Job: close the front of a bench dish filler and carry its console, while leaving a way into the filling chamber. Datum: front left corner on the bench, x right, z up.

- Housing 600 wide. The underside is at z 15 and the cover's skirt ends at z 360. Side panels begin 8.4 behind the front face.
- Cross rails behind the panel have M5 threads at x 50 and 412, z 27.5 and 237. The upper pair also takes the window's posts.
- Frame plate: M4 threads at x 503.8, z 100 and 300. Mains wiring runs behind the panel, which is earthed through its screws to the rails and this plate.
- Console, screwed on from behind with M4 at (525, 30), (525, 348), (584, 60), (584, 310). Its leads pass back within x 515–580, z 120–300.
- M8 switch at (447, 237).
- The chamber floor is at z 260. A tray over x 98–454, a nozzle bar over x 83–456 and holders 102 wide and 50 high come out forwards, the holders at z 301–351.
- The window box covers x 1–460, z 210–378.

Fifty a year; wet wiping.

Most of this panel is settled by what must pass through it. It's 1.2 mm steel, laser-cut with two folds, then powder coated. The seats of the rail and frame screws are masked, because these screws earth the panel.

The chamber opening runs from x 77 to 459. That passes the 356 mm tray and the 373 mm nozzle bar, and stays behind the window. Its lower edge is level with the chamber floor, so the tray slides straight out. I leave it open at the top, where the cover's skirt closes it, and so gain the full 99 mm of height for the 50 mm holders, whose tops pass at z 351.

The sides are folded back by 8 mm. This stiffens the two uprights beside the opening and leaves a 0.4 mm seam to the side panels.

The console's leads get a window of 55 × 160 mm with 12 mm corners, large enough to pass plugs and to take a rubber edge strip. Screw holes are 5.5 mm for M5 and 4.5 mm for M4. The switch has a 9 mm hole.

CAD program (CadQuery, mm):

```python
"""Front panel."""

import cadquery as cq

SKIN = 1.2  # all covers; bent at an inside radius of one thickness
BEND = 2 * SKIN
EDGE_BREAK = 0.3  # on the cut edges, except those of screw holes
CLEAR = {2: 2.4, 3: 3.4, 4: 4.5, 5: 5.5, 6: 6.6, 8: 9.0}
WIDTH, FOOT_H, TOP_Z = 600, 15, 380
SKIRT = 20
FRONT_RETURN = 8
PANEL_TOP = TOP_Z - SKIRT - 1
OPENING_X = (77, 459)
BASE_T = 5
FRAME_T = 10
RAIL = 15
LEFT_GAP, RIGHT_GAP = 20, 90
BASE_Z = FOOT_H + BASE_T
INNER_X = (SKIN + LEFT_GAP + FRAME_T, WIDTH - SKIN - RIGHT_GAP - FRAME_T)
FRAME_X = (INNER_X[0] - FRAME_T / 2, INNER_X[1] + FRAME_T / 2)
FLOOR_Z = 260
RAIL_Z = (BASE_Z + RAIL / 2, 237)
RAIL_SCREW_X = (50, 412)
EDGE_SCREW_Z = (100, 300)
REED_X = 447
END_LUG_X = 525
END_LUG_Z = (30, 348)
SIDE_LUG_X = 584
SIDE_LUG_Z = (60, 310)
LEAD_WAY = (547.5, 210, 55, 160)  # x, z and size of the way for the console's leads

FRONT_SCREWS, WINDOW_POSTS = ([(x, z) for x in RAIL_SCREW_X] for z in RAIL_Z)
FRONT_EDGE_SCREWS = [(FRAME_X[1], z) for z in EDGE_SCREW_Z]
LUGS = [(x, z) for x, heights in ((END_LUG_X, END_LUG_Z), (SIDE_LUG_X, SIDE_LUG_Z)) for z in heights]  # the console's screws, which go in from behind
REED = (REED_X, RAIL_Z[1])


def plate(u, v, radius):
    """A rectangle with round corners between the limits u and v."""
    return (
        cq.Workplane("XZ")
        .center((u[0] + u[1]) / 2, (v[0] + v[1]) / 2)
        .rect(u[1] - u[0], v[1] - v[0])
        .extrude(-SKIN)
        .edges("|Y")
        .fillet(radius)
    )


def span(size, middle=0):
    return middle - size / 2, middle + size / 2


def drill(places, d):
    return cq.Workplane("XZ").pushPoints(places).circle(d / 2).extrude(-SKIN)


def is_rim(edge):
    """True for the rims of the outline and cut-outs, not for bend lines or edges across the sheet."""
    across = edge.Length() < SKIN + 0.01
    full_height = edge.BoundingBox().zlen > PANEL_TOP - FOOT_H - 0.1
    bend_line = full_height and edge.Center().y < FRONT_RETURN - 0.1
    return not across and not bend_line


# front sheet with a return flange at each side
panel = (
    cq.Workplane("XY", origin=(0, 0, FOOT_H))
    .moveTo(0, FRONT_RETURN)
    .lineTo(0, BEND)
    .tangentArcPoint((BEND, 0), relative=False)
    .lineTo(WIDTH - BEND, 0)
    .tangentArcPoint((WIDTH, BEND), relative=False)
    .lineTo(WIDTH, FRONT_RETURN)
    .lineTo(WIDTH - SKIN, FRONT_RETURN)
    .lineTo(WIDTH - SKIN, BEND)
    .tangentArcPoint((WIDTH - BEND, SKIN), relative=False)
    .lineTo(BEND, SKIN)
    .tangentArcPoint((SKIN, BEND), relative=False)
    .lineTo(SKIN, FRONT_RETURN)
    .close()
    .extrude(PANEL_TOP - FOOT_H)
)

panel = panel.cut(plate(OPENING_X, (FLOOR_Z, TOP_Z), 3))
panel = panel.cut(plate(span(LEAD_WAY[2], LEAD_WAY[0]), span(LEAD_WAY[3], LEAD_WAY[1]), 12))
panel = panel.edges().filter(is_rim).chamfer(EDGE_BREAK)

# screw holes keep their sharp edges
panel = panel.cut(drill(FRONT_SCREWS + WINDOW_POSTS, CLEAR[5]))
panel = panel.cut(drill(FRONT_EDGE_SCREWS + LUGS, CLEAR[4]))
panel = panel.cut(drill([REED], CLEAR[8]))

result = panel
```
